In a short circuit the single-core cables in a busbar box throw each other sideways, and this part holds them where they cross a 25 mm gap between two live bars. Measured from the box's back and from its mid-length, the cores are up to 18 thick, with their middles 100 out, at 40 pitch from 158 to 318 on both sides; two steel brackets offer M6 holes 20 out at 238 on either side, a strap crosses the gap at mid-length from 68.6 outward, and feeder terminals fill the space within 122.5 of mid-length from 91.6 outward. The cores on one side together push along the bars with an estimated 1,600 N, and each core must stay put once the fitter has tied it; 2,000 are needed a year, for 415 V indoors.

A plate standing between live bars has to insulate, and this one must also be stiff in its own plane. I rout it from 10 mm G10 laminate, which leaves 7.5 to the bar on each side.

Each end has a head with five slots, 18 wide and 21 deep, so a core lies wholly inside. A hole of 5 behind each slot takes the tie. The edges are chamfered 1 on both faces, so that they don't cut a cable.

One bolt can't stop a leg from tipping, so a spine joins the two heads. It runs 48 to 66 from the back, 2.6 behind the strap. With 1,600 N on one head and the brackets sharing it, the spine's end sees 1,600 × 43 + 800 × 37 - 269 × 104 = 70 N·m. In a section of 18 × 10 that is about 135 MPa; G10 stands 300 or more. The heads start 134 from mid-length, 11.5 clear of the feeder's terminals.

CAD program (FreeCAD, mm):

```python
"""Cable comb."""

import FreeCAD as App
import Part
from FreeCAD import Vector

POLES = (1.5, 0.5, -0.5, -1.5)  # L1, L2, L3 and N, in pitches above the middle
FEEDER, OUTGOING = 12, 10  # M12 at 45 N m and M10 at 28 N m, for DIN 46235 lugs with holes of 13 and 10.5
WAY_Y = 238
LANE = {FEEDER: 70, OUTGOING: 40}  # from cable to cable
COMB_THICK = 10
COMB_SLOT, COMB_TIE = 18, 5  # for 70 mm2 cable or its lug's barrel
COMB_LANES = (LANE[OUTGOING], len(POLES) + 1)  # pitch and count
COMB_HEAD, COMB_HEAD_REAR, COMB_FRONT = 208, 73, 112  # length of each slotted head, and its edges from the wall
COMB_SPINE = (48, 66)  # from the wall: it joins the heads behind the strap
COMB_LEG, COMB_FOOT, COMB_BOLT_X = 26, 6, 20
COMB_CORNER, COMB_CHAMFER = 4, 1
LIVE_ROW = {FEEDER: 112, OUTGOING: 100}
CLEARANCE = {6: 6.6, 8: 9, 10: 11, 12: 13}  # ISO 273
SCREW = 6
COMB_TIE_X = (COMB_HEAD_REAR + LIVE_ROW[OUTGOING] - COMB_SLOT / 2) / 2


def lane_positions():
    pitch, count = COMB_LANES
    return [way + (i - (count - 1) / 2) * pitch for way in (-WAY_Y, WAY_Y) for i in range(count)]


def cable_slot(x):
    """Round at the rear and open at the front."""
    r, y = COMB_SLOT / 2, LIVE_ROW[OUTGOING]
    end = 2 * COMB_FRONT - y
    arc = Part.Arc(Vector(x - r, y, 0), Vector(x, y - r, 0), Vector(x + r, y, 0)).toShape()
    sides = Part.makePolygon([Vector(x + r, y, 0), Vector(x + r, end, 0), Vector(x - r, end, 0), Vector(x - r, y, 0)])
    return Part.Face(Part.Wire([arc] + sides.Edges)).extrude(Vector(0, 0, COMB_THICK))


def upright_edges(shape, low, high):
    """Edges along z, between two distances from the wall."""
    return [
        e for e in shape.Edges
        if abs(e.CenterOfMass.z - COMB_THICK / 2) < 0.01 and low - 0.01 < e.CenterOfMass.y < high + 0.01
    ]


def comb_blank():
    """x runs along the bars, and y from the wall."""
    rear, front = COMB_SPINE
    inner, outer = WAY_Y - COMB_HEAD / 2, WAY_Y + COMB_HEAD / 2
    knee = inner + front - rear
    leg = [(WAY_Y + j * COMB_LEG / 2, y) for j, y in ((-1, COMB_HEAD_REAR), (-1, COMB_FOOT), (1, COMB_FOOT), (1, COMB_HEAD_REAR))]
    half = [(knee, rear), (knee + COMB_HEAD_REAR - rear, COMB_HEAD_REAR), *leg, (outer, COMB_HEAD_REAR), (outer, COMB_FRONT), (inner, COMB_FRONT), (inner, front)]
    points = [Vector(x, y, 0) for x, y in half + [(-x, y) for x, y in half[::-1]]]
    blank = Part.Face(Part.makePolygon(points + points[:1])).extrude(Vector(0, 0, COMB_THICK))
    blank = blank.makeFillet(COMB_CORNER, upright_edges(blank, 0, COMB_HEAD_REAR))
    blank = blank.cut([cable_slot(x) for x in lane_positions()])
    return blank.makeFillet(COMB_CORNER, upright_edges(blank, COMB_FRONT, COMB_FRONT))


comb = comb_blank()
rims = [e for e in comb.Edges if abs(e.CenterOfMass.z - COMB_THICK / 2) > COMB_THICK / 2 - 0.01]
comb = comb.makeChamfer(COMB_CHAMFER, rims)

holes = [Part.makeCylinder(COMB_TIE / 2, COMB_THICK + 2, Vector(x, COMB_TIE_X, -1)) for x in lane_positions()]
holes += [Part.makeCylinder(CLEARANCE[SCREW] / 2, COMB_THICK + 2, Vector(x, COMB_BOLT_X, -1)) for x in (-WAY_Y, WAY_Y)]

result = comb.cut(holes)
Part.show(result)
```
